Two side shafts in a robot wrist each take their drive from a gear on the centre line. The two centre gears lie one behind the other. One design should serve both side shafts, 300 a year. Positions are from the clamping washer at the shaft's end.

- Shaft: 10.01 mm, with a key 3 mm wide, 20 long, standing 1.2 mm out.
- Seat: from the washer at 0 to a spacer at 28 mm; clamped between them.
- Mating gears: module 1, 35 teeth, 20°, ratio 1:1, centres 35 mm apart. One lies from 4 to 13 mm, the other from 15 to 24 mm.
- A fixed ring nut begins at 25 mm, with a 17 mm hole.
- Peak torque 6.7 N m, reversing, in oil.

The two tooth positions are mirror images within the 28 mm seat: 4 mm from one end, or 4 mm from the other. One gear with its teeth off centre does both, turned round for the second shaft.

It has 35 teeth, 9 mm wide, with a boss of 4 mm on one side and 15 mm on the other. Either boss may end up inside the ring nut, so both are 16 mm thick, which clears the 17 mm hole by 0.5 mm a side. The short boss also keeps the teeth 1 mm off the nut.

The ground 10 mm bore grips the shaft by 0.01 mm, and a broached keyway carries the torque: 1,340 N on 17 × 1.2 mm is 66 MPa. Only 1.6 mm of wall is left over the keyway, so I choose 42CrMo4 and induction harden just the teeth.

The model, in CadQuery:

```python
"""Input gear."""

import math
import cadquery as cq

CENTRAL_SHAFT_D = 10
MODULE, TEETH, Z0, Z1 = 1, 35, 4, 13
THINNED = 0.02  # its share of the backlash, in modules
INPUT_GEAR_L = 28
KEYWAY_WIDTH, KEYWAY_REACH = 3, 6.4
HUB_D = 16
EDGE = 0.5


def polar(radius, angle):
    return (radius * math.cos(math.radians(angle)), radius * math.sin(math.radians(angle)))


def flank(module, teeth, backlash):
    """Points (radius, half the tooth's angle in degrees) from root to tip, as a hob of 20 degrees leaves them."""
    pitch, pressure, corner = module * teeth / 2, math.radians(20), 0.3 * module
    base, thick = pitch * math.cos(pressure), math.pi * module / 4 - backlash / 2
    sunk = 1.25 * module - corner
    across = thick + sunk * math.tan(pressure) + corner / math.cos(pressure)
    points = []
    for lean in map(math.radians, (0, 40, 58, 70)):
        x, y = sunk * math.tan(lean) + corner * math.sin(lean), pitch - sunk - corner * math.cos(lean)
        points.append((math.hypot(x, y), (across + sunk * math.tan(lean)) / pitch - math.atan2(x, y)))
    low = max(points[-1][0], base)
    for share in (0.15, 0.4, 0.7, 1):
        radius = low + share * (pitch + 1.05 * module - low)
        angle = math.acos(base / radius)
        points.append((radius, thick / pitch + math.tan(pressure) - pressure - math.tan(angle) + angle))
    return [(radius, math.degrees(angle)) for radius, angle in points]


tip_r = MODULE * (TEETH + 2) / 2
hub_r = HUB_D / 2
bore_r = CENTRAL_SHAFT_D / 2

blank = (
    cq.Workplane("XZ")
    .polyline([
        (hub_r - EDGE, 0),
        (hub_r, EDGE),
        (hub_r, Z0),
        (tip_r - EDGE, Z0),
        (tip_r, Z0 + EDGE),
        (tip_r, Z1 - EDGE),
        (tip_r - EDGE, Z1),
        (hub_r, Z1),
        (hub_r, INPUT_GEAR_L - EDGE),
        (hub_r - EDGE, INPUT_GEAR_L),
        (bore_r + EDGE, INPUT_GEAR_L),
        (bore_r, INPUT_GEAR_L - EDGE),
        (bore_r, EDGE),
        (bore_r + EDGE, 0),
    ])
    .close()
    .revolve(360, (0, 0, 0), (0, 1, 0))
)

keyway = cq.Workplane("XY").box(KEYWAY_REACH, KEYWAY_WIDTH, INPUT_GEAR_L, centered=(False, True, False))

# the tooth gaps; one tooth points along x
half = 180 / TEETH
side = flank(MODULE, TEETH, THINNED * MODULE)
near = [polar(r, a) for r, a in side]
far = [polar(r, 2 * half - a) for r, a in reversed(side)]
gap = (
    cq.Workplane("XY", origin=(0, 0, Z0))
    .spline(near)
    .lineTo(*polar(tip_r + MODULE, half))
    .lineTo(*far[0])
    .spline(far[1:], includeCurrent=True)
    .close()
    .extrude(Z1 - Z0)
    .val()
)
gaps = cq.Workplane("XY").polarArray(0, 0, 360, TEETH).eachpoint(lambda loc: gap.moved(loc))

result = blank.cut(keyway).cut(gaps)
```
